We need the foot of a robot arm, 800 a year. It stands on a flat pedestal plate, 270 mm across, and carries the first joint. Heights are from the plate.

- Floor: six M10 bolts with ISO 7089 washers on Ø210, at 30° and every 60°; Ø8 pins on the same circle at 120° and 300°, 11 mm tall.
- Joint: its flange rests at 102.5 mm, with a Ø146 spigot 3 mm long, twelve M6 screws on Ø166 (15° and every 30°) entering 11.5 mm, and a Ø6 dowel at 214°. A Ø192 housing turns just above, and the floor bolts must be reachable past it. At the joint's zero, the housing's mark stands at 150°, and the foot needs a notch below it.
- Power connector: M25 × 1.5 with a Ø30 collar, level, at 0° and 48 mm high. Its cables coil inside and rise through the middle.

The joint loads the foot with up to 1920 N m, twisting or overturning, when the brakes stop the arm. Expect dust and spray.

Overturning pulls 4 × 1920 / (6 × 0.21) = 6.1 kN on the worst floor bolt and 3.9 kN on the worst M6, so a light alloy will do. At 800 a year a metal die pays: A356, gravity die cast, hardened to T6, then machined and painted.

The foot is open below, where the plate closes it. Spray would creep in between these two bare faces, so the foot is set down on an unbroken bead of flange sealant on Ø190. The face has a plain band 9 mm wide for it, inside the bolts and pins. The bead is laid anew whenever the foot has been lifted. Its inside narrows upward, from Ø180 to Ø176 and then to the neck, so the core draws downward. The neck thickens inward to 13 mm to feed the 14 mm joint flange as it freezes.

Outside, a cone runs from a Ø240 rim to Ø192. Six Ø64 pockets open upward for the driver and leave 24 mm under the bolt heads. A bolt stands only 8.5 mm from its pocket's wall, so a Ø22 undercut makes room for the washer. It leaves 4.8 mm of wall, the thinnest place.

One pin gets a round hole and the other a slot, which forgives their spacing. The connector's flat seat lies between two pockets.

CAD program (FreeCAD, mm):

```python
"""Foot."""

import math
import FreeCAD as App
import Part
from FreeCAD import Vector

SHOULDER_HEIGHT = 215
SEAM = 0.5  # gap of a turning seam
EDGE = 0.5  # lead-in chamfer
CAST_ROUND = 2  # in a casting's inside corners
PITCH = {6: 1}
TAP_DRILL = {6: 5}
DRILL_POINT = 0.182  # of a 140 degree drill, in diameters


def evenly(count, start=0):
    return tuple(start + 360 * k / count for k in range(count))


MARK_D, MARK_DEPTH = 2.381, 2  # zero marks: at a joint's zero, one on each side of its seam stand in line
SHOULDER_D, SHOULDER_NOSE = 192, 112
LINK_SCREW, LINK_CIRCLE, LINK_ANGLES = 6, 166, evenly(12, 26)
LINK_BORE, LINK_FLANGE = 146, 14
LINK_DOWEL, LINK_DOWEL_ANGLE = 6, 195
FOOT_D, FOOT_RIM, FOOT_CONE = 240, 18, 88
FOOT_HEIGHT = SHOULDER_HEIGHT - SHOULDER_NOSE - SEAM
FOOT_BORE = 176  # open below, where the mounting plate closes it, on a bead of flange sealant inside bolts and pins
FOOT_NECK_WALL, FOOT_HAUNCH = 13, 62  # from this height the wall thickens inward, so that it feeds the link flange as the casting freezes
FOOT_BOLT_CIRCLE, FOOT_BOLT_HOLE, FOOT_BOLTS = 210, 10.5, evenly(6, 30)  # six M10 floor bolts
POCKET_R, POCKET_FLOOR, POCKET_CIRCLE = 32, 24, 257
WASHER_ROOM_D, WASHER_ROOM = 22, 3  # an undercut at each pocket's floor takes an ISO 7089 M10 washer
FOOT_PIN, FOOT_PIN_DEPTH, FOOT_SLOT_END, FOOT_SLOT_ANGLE = 8, 12, 103, 120  # a slot at the rim, and a hole opposite it
FOOT_TURN = 120  # the whole foot is turned so far under the arm; in this program the inlet points to 0 degrees
FOOT_MARK_ANGLE = -90 - FOOT_TURN
FOOT_CLOCK = 19
INLET_Z = 48
INLET_SEAT = 103
INLET_SEAT_D = 36
INLET_THREAD = 25


def spots(circle, angles, z=0):
    return [Vector(circle / 2 * math.cos(math.radians(a)), circle / 2 * math.sin(math.radians(a)), z) for a in angles]


def cylinders(d, depth, circle, angles, z=0):
    """A ring of upright cylinders that stand on z."""
    return [Part.makeCylinder(d / 2, depth, p) for p in spots(circle, angles, z)]


def link_holes(d, pilot, depth, drill_depth, angles):
    """Blind holes down from the link's face, with the drill's point."""
    holes = cylinders(d, depth, LINK_CIRCLE, angles, FOOT_HEIGHT - depth)
    holes += cylinders(pilot, drill_depth, LINK_CIRCLE, angles, FOOT_HEIGHT - drill_depth)
    point = DRILL_POINT * pilot
    for p in spots(LINK_CIRCLE, angles, FOOT_HEIGHT - drill_depth - point):
        holes.append(Part.makeCone(0, pilot / 2, point, p))
    return holes


def foot_outside():
    return [Vector(FOOT_D / 2 - 1, 0, 0),
            Vector(FOOT_D / 2, 0, 1),
            Vector(FOOT_D / 2, 0, FOOT_RIM),
            Vector(SHOULDER_D / 2, 0, FOOT_CONE),
            Vector(SHOULDER_D / 2, 0, FOOT_HEIGHT - EDGE),
            Vector(SHOULDER_D / 2 - EDGE, 0, FOOT_HEIGHT)]


def foot_section():
    """A half section, to be revolved about z."""
    roof = FOOT_HEIGHT - LINK_FLANGE
    bore = [Vector(LINK_BORE / 2 + EDGE, 0, FOOT_HEIGHT),
            Vector(LINK_BORE / 2, 0, FOOT_HEIGHT - EDGE),
            Vector(LINK_BORE / 2, 0, roof)]
    corner = Vector(SHOULDER_D / 2 - FOOT_NECK_WALL, 0, roof)
    haunch = Vector(FOOT_BORE / 2, 0, FOOT_HAUNCH)

    # the foundry's radius between roof and haunch
    along_roof = Vector(-1, 0, 0)
    along_wall = (haunch - corner).normalize()
    middle = (along_roof + along_wall).normalize()
    half = along_roof.getAngle(along_wall) / 2
    start = corner + along_roof * (CAST_ROUND / math.tan(half))
    end = corner + along_wall * (CAST_ROUND / math.tan(half))
    through = corner + middle * (CAST_ROUND / math.sin(half) - CAST_ROUND)

    lines = Part.makePolygon([end, haunch, Vector(FOOT_BORE / 2 + 2, 0, 0)] + foot_outside() + bore + [start])
    return Part.Face(Part.Wire(lines.Edges + [Part.Arc(start, through, end).toShape()]))


def floor_slot():
    r = (FOOT_PIN + 0.02) / 2
    x = FOOT_SLOT_END
    lines = Part.makePolygon([Vector(x, -r, 0), Vector(x + 24, -r, 0), Vector(x + 24, r, 0), Vector(x, r, 0)])
    end = Part.Arc(Vector(x, r, 0), Vector(x - r, 0, 0), Vector(x, -r, 0)).toShape()
    slot = Part.Face(Part.Wire(lines.Edges + [end])).extrude(Vector(0, 0, FOOT_PIN_DEPTH))
    return slot.rotated(Vector(0, 0, 0), Vector(0, 0, 1), FOOT_SLOT_ANGLE)


foot = foot_section().revolve(Vector(0, 0, 0), Vector(0, 0, 1), 360)

# pockets and floor bolts
foot = foot.cut(cylinders(2 * POCKET_R, FOOT_HEIGHT, POCKET_CIRCLE, FOOT_BOLTS, POCKET_FLOOR))
foot = foot.cut(cylinders(WASHER_ROOM_D, WASHER_ROOM, FOOT_BOLT_CIRCLE, FOOT_BOLTS, POCKET_FLOOR))
foot = foot.cut(cylinders(FOOT_BOLT_HOLE, POCKET_FLOOR, FOOT_BOLT_CIRCLE, FOOT_BOLTS))

# floor pin
pin_angle = (FOOT_SLOT_ANGLE + 180,)
foot = foot.cut(cylinders(FOOT_PIN + 0.02, FOOT_PIN_DEPTH, FOOT_BOLT_CIRCLE, pin_angle))
foot = foot.cut(cylinders(FOOT_PIN + 0.02 - 0.2, FOOT_PIN_DEPTH + 1, FOOT_BOLT_CIRCLE, pin_angle))

# link screws and dowel: they end in the haunch, with the drill's point
link_depth = LINK_FLANGE + LINK_SCREW / 2 + 0.5
screw_angles = [a + FOOT_CLOCK for a in LINK_ANGLES]
dowel_d = LINK_DOWEL - 0.02
foot = foot.cut(link_holes(LINK_SCREW, TAP_DRILL[LINK_SCREW], link_depth, link_depth + 2 * PITCH[LINK_SCREW], screw_angles))
foot = foot.cut(link_holes(dowel_d, dowel_d - 0.2, link_depth, link_depth + 1, [LINK_DOWEL_ANGLE + FOOT_CLOCK]))

foot = foot.cut(floor_slot())

# inlet
foot = foot.cut(Part.makeCylinder(INLET_SEAT_D / 2, 20, Vector(INLET_SEAT, 0, INLET_Z), Vector(1, 0, 0)))
foot = foot.cut(Part.makeCylinder(INLET_THREAD / 2, 20, Vector(INLET_SEAT - 20, 0, INLET_Z), Vector(1, 0, 0)))

# zero mark
foot = foot.cut(cylinders(MARK_D, MARK_DEPTH, SHOULDER_D, [FOOT_MARK_ANGLE], FOOT_HEIGHT - MARK_DEPTH))

result = foot.removeSplitter()
Part.show(result)
```
